- Cable loops lie on the floor of a welding robot's round cast base, and roll and slide there as the robot turns ±180°. This part gives them a smooth track.
- Datum: the swivel axis; 0° points forward.
- The floor is flat from radius 109 to 169. Fillets rise on both sides.
- The loops' centre lines run at radii of about 138 and 168. They start from two tie posts, 10 across, at radius 153 and ±140°.
- The sector behind the posts holds an earth screw and the cable entry, and must stay free.
- Load: only the cables' own weight, but on every swing, two shifts a day.
- Dry and closed in. It must stay put without standing above its own surface.
- 900 a year.

Cast iron, even painted, would chafe cable jackets that slide on it all day. PET is smooth and hard enough to glide on, and 1 mm is plenty where only the cables' weight presses.

The liner is one flat ring sector, from radius 110 to 175. That keeps it 1 mm off the fillet on either side, once the base has the smaller outer fillet asked for below, so it lies flat instead of riding up. It spans 129° to each side of forward and ends about 24 mm short of the tie posts, which leaves the rear sector open.

The outer loop sets the outer radius. A liner that kept to a floor flat only to 169 would end at 168, right under that loop's centre line. A conduit 19 mm across can drift out until the drum's wall, at radius 182, stops it with its centre at about 172; there it would rub on bare iron, some 4 mm past such a liner and below the wall's own, which starts 14 mm above the floor. At 175, this liner still lies under the conduit there, with 3 mm to spare.

Two neighbours have to suit. The base's designer is asked to shrink the outer fillet from 13 to 6 mm, which makes the floor flat out to radius 176; on the larger fillet this liner's rim would ride up. The designer of the wall's liner is asked to bring it down to 7 mm above the floor, since the conduit's side meets the wall about 10 mm up.

A single piece has no joint for a cable to catch on. Contact adhesive holds it, so there are no screw heads in the track and no holes in the sheet. Laser cutting from sheet needs no tool.

The model, in build123d:

```python
"""Floor liner."""

import math
from collections import namedtuple
from build123d import *

def polar(r, angle, about=(0, 0)):
    return about[0] + r * math.cos(math.radians(angle)), about[1] + r * math.sin(math.radians(angle))


LEAD_IN = 0.5
LINER_T = 1
FLOOR_LINER_ANGLE = 129
FLOOR_LINER_RADII = (110, 175)  # 1 off the fillets: the base's outer one is to be 6, so that its floor is flat to 176


def outline(corners):
    """A face from corners (u, v) or (u, v, radius)."""
    points, ends, edges = [Vector(c[0], c[1]) for c in corners], [], []
    for k, p in enumerate(points):
        r = corners[k][2] if len(corners[k]) > 2 else 0
        a, b = (points[k - 1] - p).normalized(), (points[(k + 1) % len(points)] - p).normalized()
        half = math.acos(max(-1, min(1, a.dot(b)))) / 2
        ends.append((p + a * (r / math.tan(half)), p + (a + b).normalized() * (r / math.sin(half) - r), p + b * (r / math.tan(half))) if r else (p, None, p))
    for (first, middle, last), following in zip(ends, ends[1:] + ends[:1]):
        if middle is not None:
            edges.append(Edge.make_three_point_arc(first, middle, last))
        if (following[0] - last).length > 1e-6:
            edges.append(Edge.make_line(last, following[0]))
    face = Face(Wire(edges))
    return face if face.normal_at().Z > 0 else -face


def wrap(about, r, *normals, blend=None):
    """Corners of the tangents that go round a circle, given by the angles of their normals."""
    return [(*polar(r / math.cos(math.radians(b - a) / 2), (a + b) / 2, about), blend or r) for a, b in zip(normals, normals[1:])]


def prism(plane, corners, start, end, edge=0):
    with BuildPart() as body:
        extrude(plane.offset(start) * outline(corners), end - start, dir=plane.z_dir)
        if edge:
            levels = body.edges().group_by(Axis(plane.origin, plane.z_dir))
            fillet(levels[0] + levels[-1], edge)
    return body.part


def revolved(corners, place=Location()):
    with BuildPart() as body:
        revolve(Plane.XZ * outline(corners), Axis.Z)
    return body.part.moved(place)


def cutter(cut):
    """What one feature takes away."""
    r, depth = cut.size if cut.kind == "face" else cut.size / 2, cut.depth
    if cut.kind == "face":
        return prism(Plane.XY, cut.size, 0, cut.lift)
    if cut.kind == "spigot":
        return revolved([(cut.cored / 2 - LEAD_IN, 0), (cut.cored / 2, -LEAD_IN), (cut.cored / 2, -depth), (r, -depth), (r, 0)])
    mouth = [(r + LEAD_IN, 0), (r, -LEAD_IN)] if cut.fit else [(r, cut.lift)]
    floor = [(0, -depth)]
    if cut.kind == "tap" and not cut.through:
        floor = [(r - cut.pitch / 2, -depth), (r - cut.pitch / 2, -depth - 2 * cut.pitch), (0, -depth - 2 * cut.pitch)]
    return revolved([(0, mouth[0][1]), *mouth, (r, -depth), *floor])


def machine(cuts):
    """Takes the features from the part that is being built."""
    if cuts:
        add([tool.moved(mouth) for cut in cuts for tool in [cutter(cut).solid()] for mouth in cut.mouths], mode=Mode.SUBTRACT)


def sheet(corners, thickness, holes=(), windows=()):
    """A flat blank. holes: (diameter, spots); windows: outlines."""
    with BuildPart() as blank:
        with BuildSketch():
            add(outline(corners))
            for d, spots in holes:
                with Locations(*spots):
                    Circle(d / 2, mode=Mode.SUBTRACT)
            for window in windows:
                add(outline(window), mode=Mode.SUBTRACT)
        extrude(amount=thickness)
    return blank.part


Flat = namedtuple("Flat", "corners thickness holes windows cuts", defaults=((), (), ()))
FLOOR_LINER = Flat([corner for r, side in zip(FLOOR_LINER_RADII, (-1, 1)) for normals in [[FLOOR_LINER_ANGLE * k / 3 for k in (-3, -1, 1, 3)]]
                    for corner in [polar(r, normals[0]), *wrap((0, 0), r, *normals), polar(r, normals[-1])][::side]], LINER_T)
sizes = FLOOR_LINER

with BuildPart() as piece:
    add(sheet(*sizes[:4]))
    machine(sizes.cuts)

result = piece.part
```
